- Closes the outer end of a motor pod on a drone's arm, and lets air in to the two motor controllers inside.
- Measured from the middle of the opening: the side walls' inner faces are 38 mm to left and right, and the cover fills the space between them.
- The motor plates above and below have outer faces at 35 mm. Their 6 mm edges have M3 threads 32 mm up and down and 28 mm to either side.
- The motors' flanges begin at 36 mm and must not be touched.
- It helps to tie the motor plates together. At worst it carries one rotor's full 78 N.
- Dry outdoor air, with grass and grit in the downwash. Hands come near it when the arm is folded.
- Yearly need: 300.

A flat sheet does all of this, so the cover is laser cut from 1.5 mm 6061, tumbled and anodised. It is 70 mm high, flush with the motor plates and 1 mm clear of each motor flange, and 75.6 mm wide, which leaves 0.2 mm on each side. The full 76 mm of the opening would leave no play: a cover cut 0.1 mm too wide would jam between the side walls.

Four 3.4 mm holes meet the threads in the motor plates. If two screws carried 78 N, each would press with 39 N on 3 x 1.5 mm of sheet: 9 MPa.

For air there are five upright slots of 44 x 4 mm, together about 860 mm². They are too narrow for a finger. One large window would pass more air but also more grass, and would weaken the tie between the plates. The bars between the slots are 6 mm wide. The slots end 7 mm short of the motor plates, so none of their length is blocked.

The part in CadQuery (millimetres):

```python
"""Pod cover."""

import cadquery as cq

CLEAR = {3: 3.4, 4: 4.5}
POD_W = 76
POD_H = 70
SIDE_T = 1.5
SHELF_H = 6
END_SCREW_PITCH = 56
COVER_PLAY = 0.2  # to each side wall


def pair(points):
    """Points on both sides of the centre plane."""
    return [(x, side * y) for x, y in points for side in (-1, 1)]


def grid(dx, dy, x=0):
    return pair([(x - dx / 2, dy / 2), (x + dx / 2, dy / 2)])


END_SCREWS = grid(POD_H - SHELF_H, END_SCREW_PITCH)  # on the pod's ends X is up, Y across

result = (
    cq.Workplane("XY")
    .rect(POD_H, POD_W - 2 * COVER_PLAY)
    .extrude(SIDE_T)
    .edges("|Z")
    .fillet(1.5)
    .faces(">Z")
    .workplane()
    .rarray(1, 10, 1, 5)  # cooling air
    .slot2D(44, 4)
    .cutThruAll()
    .pushPoints(END_SCREWS)
    .hole(CLEAR[3])
)
```
